A 50 mm webbing belt on a walking suit is pulled down with up to 120 N at its right front, and something must keep it from cutting into the waist. Measured from the centre of the waist, the belt's inner face lies 115 mm behind and 166 mm to each side, with rear corners of 103 mm radius. From 22 mm ahead it turns in toward a corner 90 mm ahead and 135 mm out. A separate 60 mm wide cushion lies in front of that corner on the right and reaches almost to it.

Behind, four nut flanges of 13 mm stand 1 mm proud of the webbing at ±56 across and ±13 up. Between them, at ±33 across and mid-height, two 8 mm nuts stand 0.5 mm proud through holes in the webbing. The belt is adjusted at both ends, and on the left it slides through a keeper that is sewn to this part. The part is worn for hours against sweaty clothing. Five are needed each year.

I use 5 mm spacer mesh, because it lets sweat out and still leaves 4 mm over the nut flanges. It is cut flat and sewn to the belt behind and on the right, and takes its curve when worn. On the left only the keeper is sewn to it, so that the belt can slide there.

At 86 mm wide it stands 18 mm past each edge of the webbing. When the belt is pulled down, its lower edge therefore presses on mesh and not on the hip.

The pad runs about 640 mm round the back and both sides. Each end stops 12 mm behind the front corner, which leaves the front cushion its place and keeps two layers from piling up. The front stays open, so one length serves as the belt is drawn in or let out. There are no holes: the nuts press into the mesh, and nothing hard reaches the wearer.

The part in FreeCAD (millimetres):

```python
"""Belt pad."""

import FreeCAD as App
import Part
from FreeCAD import Vector

WAIST_BACK, WAIST_FRONT = -110, 113
PAD_T = 5
BELT_BACK, BELT_FRONT, BELT_HALF = WAIST_BACK - PAD_T, WAIST_FRONT + PAD_T, 166
BELT_CORNERS = [(BELT_FRONT, 80, 25), (90, 135, 25), (22, BELT_HALF, 40), (BELT_BACK, BELT_HALF, 103)]  # x, y, radius
UP = Vector(0, 0, 1)


def both_sides(half):
    return [*half, *((x, -y, r) for x, y, r in reversed(half))]


BELT_PAD_END = [a + (b - a) / 6 for a, b in zip(BELT_CORNERS[1][:2], BELT_CORNERS[2])]
BELT_PAD = both_sides([(*BELT_PAD_END, 0), *BELT_CORNERS[2:]])[::-1]
BELT_PAD_WIDTH = 86


def strap_path(corners, inset, z):
    """Edges of the rounded clockwise path, moved inwards by the inset, and its two ends."""
    points = [Vector(x, y, z) for x, y, r in corners]
    outward = [UP.cross(b - a).normalize() for a, b in zip(points, points[1:])]
    first = points[0] - outward[0] * inset
    last = points[-1] - outward[-1] * inset
    edges, start = [], first
    for corner, (x, y, r), n1, n2 in zip(points[1:-1], corners[1:-1], outward, outward[1:]):
        centre = corner - (n1 + n2) * (r / (1 + n1.dot(n2)))
        radius = r - inset
        arc_start = centre + n1 * radius
        arc_middle = centre + (n1 + n2).normalize() * radius
        arc_end = centre + n2 * radius
        edges.append(Part.LineSegment(start, arc_start).toShape())
        edges.append(Part.Arc(arc_start, arc_middle, arc_end).toShape())
        start = arc_end
    edges.append(Part.LineSegment(start, last).toShape())
    return edges, first, last


outer, outer_first, outer_last = strap_path(BELT_PAD, 0, -BELT_PAD_WIDTH / 2)
inner, inner_first, inner_last = strap_path(BELT_PAD, PAD_T, -BELT_PAD_WIDTH / 2)
profile = Part.Wire([
    *outer,
    Part.LineSegment(outer_last, inner_last).toShape(),
    *reversed(inner),
    Part.LineSegment(inner_first, outer_first).toShape(),
])

result = Part.Face(profile).extrude(Vector(0, 0, BELT_PAD_WIDTH))
Part.show(result)
```
